- Turns the forearm frame of an elbow exerciser: a link pulls at its end, and its other end drives a hub. Two per machine, 600 a year.
- Datum: the hub's axis. The hub is stainless, 28 mm in diameter, with a spigot 21.8 mm in diameter and 6 mm long. The crank is welded on there and ends flush with the spigot.
- Link pivot: 92 mm from the hub's axis. A sleeve stands on the crank's outer face, held by an M5 screw that reaches 5.7 mm past that face.
- The link pulls with up to 300 N, in any direction parallel to the crank.
- In plain sight beside the patient, and wiped with disinfectant.

A flat lever with a weld at one end and a screw at the other is a laser-cut plate. Stainless 304 matches the hub, so it can be TIG welded and polished with it, and needs no coating.

The thickness is 6 mm: flush with the spigot, and enough for all 5.7 mm of the screw's thread, so the pivot hole is simply tapped M5 and no nut is needed behind.

The arm is 16 mm wide. It reaches that width 71 mm from the pivot, where 300 N square to it gives 21.3 N m; over 256 mm³ that is 83 N/mm². Round the 22 mm hub hole the plate widens to a 34 mm eye, which leaves a 6 mm ring for the weld. Fillets of 12 mm lead from arm to eye, so there is no sharp corner where the bending is greatest.

The part in CadQuery (millimetres):

```python
"""Crank."""

import cadquery as cq

CRANK_R = 92
HUB_SPIGOT_D = 22
CRANK_T = 6
CRANK_W = 16
CRANK_EYE = 34

crank = (
    cq.Workplane("XY")
    .center(CRANK_R / 2, 0)
    .slot2D(CRANK_R + CRANK_W, CRANK_W)
    .extrude(CRANK_T)
    .union(cq.Workplane("XY").circle(CRANK_EYE / 2).extrude(CRANK_T))
    .edges("|Z")
    .filter(lambda e: 0 < e.Center().x < CRANK_EYE and abs(e.Center().y) > 1)
    .fillet(12)
)

crank = (
    crank.faces(">Z")
    .workplane(origin=(0, 0, 0))
    .hole(HUB_SPIGOT_D)
    .moveTo(CRANK_R, 0)
    .hole(5)
)

result = crank
```
